A motor rotor of about 1.35 kg runs at up to 3000 rpm and must be balanced by taking metal away. Its core, magnets and bearings may not be drilled, so it needs a separate piece for that. Measured from the core's rear end:

- the shaft has a 30.04 mm seat that runs 4.5 mm to the rear, then drops to 26 mm;
- a fixed bearing housing begins 5.5 mm behind the core;
- magnets are slid on afterwards from the rear, over flats 32.5 mm from the axis;
- the rear bearing, 47 mm across, is pressed on last and begins 5.8 mm behind the core;
- the piece must stay put at full speed and back up the core.

Quantity: 20,000 a year.

Drilling is the main purpose, so the ring is free-cutting steel, turned from tube to waste little bar.

Its 30 mm bore is 0.04 mm under the seat: it presses on, needs no screw, and sits against the core. A 0.5 mm chamfer at the leading edge of the bore starts it straight.

The outside is 50 mm. That stays 7.5 mm inside the magnet flats, so the magnets still slide past. At 4 mm thick it ends 1.5 mm short of the fixed housing.

The band between bore and rim is 10 mm wide, enough to drill anywhere round it. The core lies against the ring's far side, so the holes stay blind: the point of a 118° drill stops 3.2 mm deep and leaves 0.8 mm. One such 4 mm hole at 21 mm radius removes 0.24 g, a correction of about 5 g mm. The ring is drilled before the rear bearing goes on, which would cover the holes.

CAD program (OpenSCAD, mm):

```openscad
// Balance ring.

$fn = 96;

LEAD_IN = 0.5;
RING = [50, 4];
RING_BORE = 30;

bore = RING_BORE / 2;
rim = RING[0] / 2;
t = RING[1];
c = LEAD_IN;

// The solid of revolution about z of an outline given as [radius, z].
module turned(points) {
    rotate_extrude()
        polygon(points);
}

turned([[bore + c, 0], [rim - c, 0], [rim, c], [rim, t], [bore, t], [bore, c]]);
```
